A hand dresser over a grinding wheel needs a quill that carries the diamond's feed. z = 0 is the upper face of the feed screw's collar.

The collar is 18 wide and 5 thick. Above it a 12 mm journal runs up to a dial, 36 in diameter, whose underside is at z = 40.2; an O-ring, 16.6 x 2, lies between. The dial needs a mark in front. Below, the 20 mm diamond holder slides from z = -93 to -7 and 15 further down; it carries an O-ring 20.6 outside and enters from below. A 4 mm pin from the rear at z = -64 guides it.

The quill slides in a 34 bore, 29 long, centred at z = -44.5. It must shift 48 down and 30 up, without turning, and lock by an M6 screw from the front, halfway up the bore. A new wheel's rim is at z = -101. The diamond takes 120 N sideways. Wet grit; 200 a year.

Fit decides here, not strength. With the quill right down, 120 N act about 103 below the slide: 12.4 N m on a 34/20 tube give under 5 MPa. So it is C45, turned and reamed in line, ground outside and chromed against wet grit.

The body is 33.96 in diameter and runs from -95 to 30, so the 29 long slide is filled at both ends of the shift. The lower end covers the holder and stays 6 off a new wheel. A ring of 36 on top cannot drop through the slide; it matches the dial and carries the index line.

In front is a slot 6.2 wide, 84 long and 2 deep. The M6 screw locks on its floor, stops the quill turning, and ends the travel: 84 - 6 = 78. Marks from the screw stay below the ground surface.

The 20 bore opens to 21.6 at its mouth so that the O-ring slips in. Above it a 12 bore, 40 long, guides the journal.

The part in build123d (millimetres):

```python
"""Dresser quill. Here z = 0 is the wheel's axis, and the brief's z = 0 lies at z = 276. The ram is the piece with the 34 bore."""

import math
from build123d import *

X, Y, Z = Vector(1, 0, 0), Vector(0, 1, 0), Vector(0, 0, 1)
ADD, CUT = Mode.ADD, Mode.SUBTRACT
LOW = (Align.CENTER, Align.CENTER, Align.MIN)
SECTION = {"X": Plane.YZ, "Y": Plane.XZ, "Z": Plane.XY}  # outlines are (y, z), (x, z) and (x, y)
WAYS = {"X": X, "Y": Y, "Z": Z}


def axial(at, way):
    """The place of a round piece: its z along way, its x along X (along Y if it lies along X)."""
    return Location(Plane(at, x_dir=Y if abs(way.X) > 0.5 else X, z_dir=way))


def both(size):
    return -size, size


FLOOR = Location()
RAM_Z = (217, 246)
RAM_MID = sum(RAM_Z) / 2
QUILL_D, QUILL_Z, QUILL_RING, QUILL_RANGE = 34, (181, 316), (36, 308), [-48, 30]  # set down in the ram as the wheel wears
QUILL_SLOT_W, QUILL_SLOT_FLOOR, QUILL_SLOT_Z = 6.2, -15, (RAM_MID - QUILL_RANGE[1] - 3, RAM_MID - QUILL_RANGE[0] + 3)
HOLDER_D = 20
HOLDER_PIN = (4, 10)
HOLDER_PIN_Z = 212
FEED_COLLAR_Z = (271, 276)
FEED_JOURNAL = (12, 322)
TICK = 0.6


def rods(starts, way, d, length, mode=ADD):
    with Locations(*[axial(at, way) for at in starts]):
        Cylinder(d / 2, length, align=LOW, mode=mode)


def rod(start, way, d, length, mode=ADD):
    rods([start], way, d, length, mode)


def oblong(us, vs, r=0):
    (u0, u1), (v0, v1) = sorted(us), sorted(vs)
    return [(u0, v0, r), (u1, v0, r), (u1, v1, r), (u0, v1, r)]


def outline(corners):
    """The face inside corners (u, v) or (u, v, radius)."""
    points, ends, edges = [Vector(*c[:2]) for c in corners], [], []
    for k, (point, corner) in enumerate(zip(points, corners)):
        r = corner[2] if len(corner) > 2 else 0
        back, ahead = (points[k - 1] - point).normalized(), (points[(k + 1) % len(points)] - point).normalized()
        half = math.radians(back.get_angle(ahead)) / 2
        ends.append([point + way * (r / math.tan(half)) for way in (back, ahead)])
        if r:
            edges.append(Edge.make_three_point_arc(ends[k][0], point + (back + ahead).normalized() * (r / math.sin(half) - r), ends[k][1]))
    edges += [Edge.make_line(ends[k - 1][1], ends[k][0]) for k in range(len(ends)) if (ends[k - 1][1] - ends[k][0]).length > 1e-6]
    return Face(Wire.combine(edges)[0])


def prisms(axis, outlines, span, mode=ADD, place=FLOOR):
    """Outlines extruded along an axis over span."""
    way = WAYS[axis]
    faces = [place * Pos(way * min(span)) * SECTION[axis].location * outline(corners) for corners in outlines]
    extrude(faces, amount=abs(span[1] - span[0]), dir=(place * Pos(way)).position - place.position, mode=mode)


def prism(axis, corners, span, mode=ADD, place=FLOOR):
    prisms(axis, [corners], span, mode, place)


def turned(profile, mode=ADD, place=FLOOR):
    """A profile (r, z) revolved about z."""
    revolve(place * Plane.XZ.location * outline(profile), Axis.Z.located(place), mode=mode)


def bevelled(profile, size=0.5):
    """A turned profile with its square outside corners chamfered."""
    points, corners = [Vector(*p[:2]) for p in profile], []
    area = sum(points[k - 1].cross(point).Z for k, point in enumerate(points))
    for k, point in enumerate(points):
        legs = points[k - 1] - point, points[(k + 1) % len(points)] - point
        cut = min(size, *(round(0.4 * leg.length, 1) for leg in legs))
        square = point.X > 0 and len(profile[k]) == 2 and abs(legs[0].dot(legs[1])) < 1e-6
        corners += [tuple(point + leg.normalized() * cut)[:2] for leg in legs] if square and cut >= 0.2 and legs[1].cross(legs[0]).Z * area > 0 else [profile[k]]
    return corners


def stepped(start, *steps, bore=0):
    """The profile of a shaft that starts at z = start; each step is (diameter, z at its end). bore: a diameter, or such steps."""

    def side(steps):
        starts = [start, *(end for _, end in steps)]
        return [(d / 2, z) for (d, end), begin in zip(steps, starts) for z in (begin, end)]

    first, *inside = side(bore if isinstance(bore, list) else [(bore, steps[-1][1])])
    return [first, *side(steps), *inside[::-1]]


(low, top), (ring, shoulder), floor = QUILL_Z, QUILL_RING, FEED_COLLAR_Z[1]
with BuildPart() as quill:
    turned(bevelled(stepped(low, (QUILL_D - 0.04, shoulder - 2), (QUILL_D - 1, shoulder), (ring, top))))
    turned(stepped(low, (HOLDER_D, floor - 2), (HOLDER_D - 0.5, floor), (FEED_JOURNAL[0], top)), CUT)
    turned([(0, low), (HOLDER_D / 2 + 0.8, low), (HOLDER_D / 2, low + 2), (0, low + 2)], CUT)  # lead-in for the O-ring
    prism("Y", oblong(both(QUILL_SLOT_W / 2), QUILL_SLOT_Z, QUILL_SLOT_W / 2), (-QUILL_D / 2, QUILL_SLOT_FLOOR), CUT)
    rod((0, 0, HOLDER_PIN_Z), Y, HOLDER_PIN[0], QUILL_D, CUT)
    rod((0, -ring / 2, top), -Z, TICK, 6, CUT)  # index of the dial

result = quill.part
```
